Design the window that covers a stair sensor on the underside of a floor robot. An infrared sender and a receiver look through it, 7.2 mm to either side of its middle, each through a tunnel of 9.8 by 6.8 mm.

Take the window's seat as datum. The opening above it is 26.2 by 8.2 mm with 1.1 mm corners. In each end wall a slot 4.2 mm wide runs inward from the seat, with 2 mm of room toward the middle. A catch edge lies in it 6.55 mm below the seat, and the sensor's board begins at 9.2 mm. Nothing may stand more than 1.8 mm above the seat, because door sills slide past.

It meets dust, grit and damp mopping, and must go in by hand from outside. Each robot has three, so we need 600,000 a year.

The window has to pass infrared and survive grit, so it is moulded in infrared-passing PC in a polished tool. The plate is 26 by 8 mm, 0.1 mm smaller than its opening all round, and 1.5 mm thick, which keeps it below the sill line.

Two panes of 11.3 by 6 mm are sunk 0.4 mm into the outer face. The raised frame and the 1.4 mm bar between them take the scratches.

A hook at each end holds it without screws or glue. Each is 3.6 mm wide and 1.08 mm thick, with its barb 6.8 mm below the seat, 0.25 mm past the catch edge, so it clicks home despite tolerances. Passing the slot bends it by about 0.45 mm: 1.5 × 1.08 × 0.45 / 6.8² = 1.6 % strain, acceptable for PC bent once. The tips end at 9 mm, just clear of the board.

The part in build123d (millimetres):

```python
"""Cliff window."""

from build123d import *

FINE = 0.6
SIDES = (1, -1)
LENS_L = 26
LENS_W = 8
LENS_T = 1.5
LENS_HOOK = (3.6, 6.8, 1.25, 0.55)  # width, length, thickness (hook_window trims it to 1.08) and barb of the hook at each end of a window
CUT = Mode.SUBTRACT


def rect(x0, x1, y0, y1, r=0.0, grow=0.0):
    with BuildSketch() as outline:
        with Locations(((x0 + x1) / 2, (y0 + y1) / 2)):
            size = abs(x1 - x0) + 2 * grow, abs(y1 - y0) + 2 * grow
            RectangleRounded(*size, r + grow) if r and r + grow > 0 else Rectangle(*size)
    return outline.sketch


def polygon(points, r=0.0, grow=0.0):
    turning = sum(a[0] * b[1] - b[0] * a[1] for a, b in zip(points, [*points[1:], points[0]]))
    with BuildSketch() as outline:
        Polygon(*(points if turning > 0 else points[::-1]), align=None)
        if grow:
            offset(amount=grow, kind=Kind.INTERSECTION)
        if r:
            fillet(outline.vertices(), r)
    return outline.sketch


def prism(outline, z0, z1, draft=0.0):
    """The outline extruded from z0 to z1; it narrows toward z1 by the draft."""
    solids = []
    for face in outline.faces():
        solid = Solid.extrude(face.moved(Pos(0, 0, z0)), (0, 0, z1 - z0))
        if draft:
            walls = [f for f in solid.faces() if abs(f.normal_at().Z) < 0.5]
            solid = solid.draft(walls, Plane((0, 0, z0), z_dir=(0, 0, z1 - z0)), draft)
        solids.append(solid)
    return solids


def pad(outline, z0, z1, draft=0.0):
    add(prism(outline, z0, z1, draft))


def pocket(outline, z0, z1, draft=0.0):
    add(prism(outline, z0, z1, draft), mode=CUT)


def placed(solids, *places):
    return [solid.moved(place) for place in places for solid in solids]


def sideways(profile, x0, x1):
    """A profile in y and z, extruded from x0 to x1."""
    return placed(prism(profile, x0, x1), Plane.YZ.location)


def hook_window(width, length, thick, barb, top=0.0):
    """The steel that forms a hook's barb."""
    return prism(rect(-width / 2 - 0.1, width / 2 + 0.1, -0.1, barb + 0.6), -length, top, -FINE)


def hook(width, length, thick, barb):
    """A snap hook that hangs from z = 0; its barb points to +Y."""
    with BuildPart() as leg:
        pad(rect(-width / 2, width / 2, -thick, 0), 0, -length - 2.2, FINE)
        add(sideways(polygon([(-0.4, -length), (barb, -length), (barb, -length - 0.4), (-0.4, -length - 2.2)]), 0.2 - width / 2, width / 2 - 0.2))
        add(hook_window(width, length, thick, barb), mode=CUT)
    return leg.part.solids()


LENS_HOOKS = [Pos(s * LENS_L / 2, 0) * Rot(0, 0, -90 * s) for s in SIDES]

with BuildPart() as lens:
    pad(rect(-LENS_L / 2, LENS_L / 2, -LENS_W / 2, LENS_W / 2, 1), 0, LENS_T)
    add(placed(hook(*LENS_HOOK), *LENS_HOOKS))
    for side in SIDES:  # two panes in a frame
        pocket(rect(side * 0.7, side * (LENS_L / 2 - 1), 1 - LENS_W / 2, LENS_W / 2 - 1, 0.6), LENS_T, LENS_T - 0.4)

result = lens.part
```
